On each side of a patrol robot's camera head an amber warning light must be seen from the side and from ahead. The light is an LED module of 60 x 14 x 4 mm on a flat, upright plastic wall 46 mm high, its middle 19.5 mm above the wall's lower edge and 47 mm ahead of the wall's rear edge, with its lead entering through the wall behind it; design the cover that goes over it, keeps rain out and spreads the light. It lives outdoors from -10 to 40 °C, carries no load beyond a knock from a hand, and 100 are needed a year.

The cover has to glow amber, so the material must pass light: amber PETG, printed, since a mould wouldn't pay for 100 small pieces a year. It is a shallow cup standing 20 mm off the wall, so the light shows from ahead as well as from the side.

At the wall it is 34 mm high, which fits above the wall's lower edge with 2.5 mm to spare. It is 94 mm long near the top, where it ends flush with the wall's rear edge, and narrows toward the bottom. Walls and crown are about 3 mm thick, but the two slanted ends thin to about 2.35 mm near the top. The rim, as wide as the walls, gives a continuous land for glue, which also seals it. Inside, 17 mm of depth leaves 13 mm between module and crown, so the LEDs blur into one patch. The sides taper by 3 mm toward the crown. Printed crown down, they lean out only slightly and need no support.

CAD program (CadQuery, mm):

```python
"""Ear. The warning lamp's cover on each side of the camera head.

The origin is the module's middle on the wall, 19.5 above the wall's lower edge; +y is up and +z points away from the wall.
"""

import cadquery as cq

EAR = (98, 34, 20)
EAR_SLANT = 10


def level(z):
    return cq.Location(cq.Vector(0, 0, z))


def section(inset, r):
    u, v = EAR[0] / 2 - inset, EAR[1] / 2 - inset
    corners = [(EAR_SLANT - u, -v), (u - EAR_SLANT, -v), (u, v), (-u, v)]
    return cq.Sketch().polygon(corners + corners[:1]).vertices().fillet(r)


ear = cq.Workplane("XY").placeSketch(section(0, 6), section(3, 7).moved(level(EAR[2]))).loft(ruled=True)
hollow = cq.Workplane("XY").placeSketch(section(3, 4), section(5.5, 5).moved(level(EAR[2] - 3))).loft(ruled=True)

result = ear.cut(hollow)
```
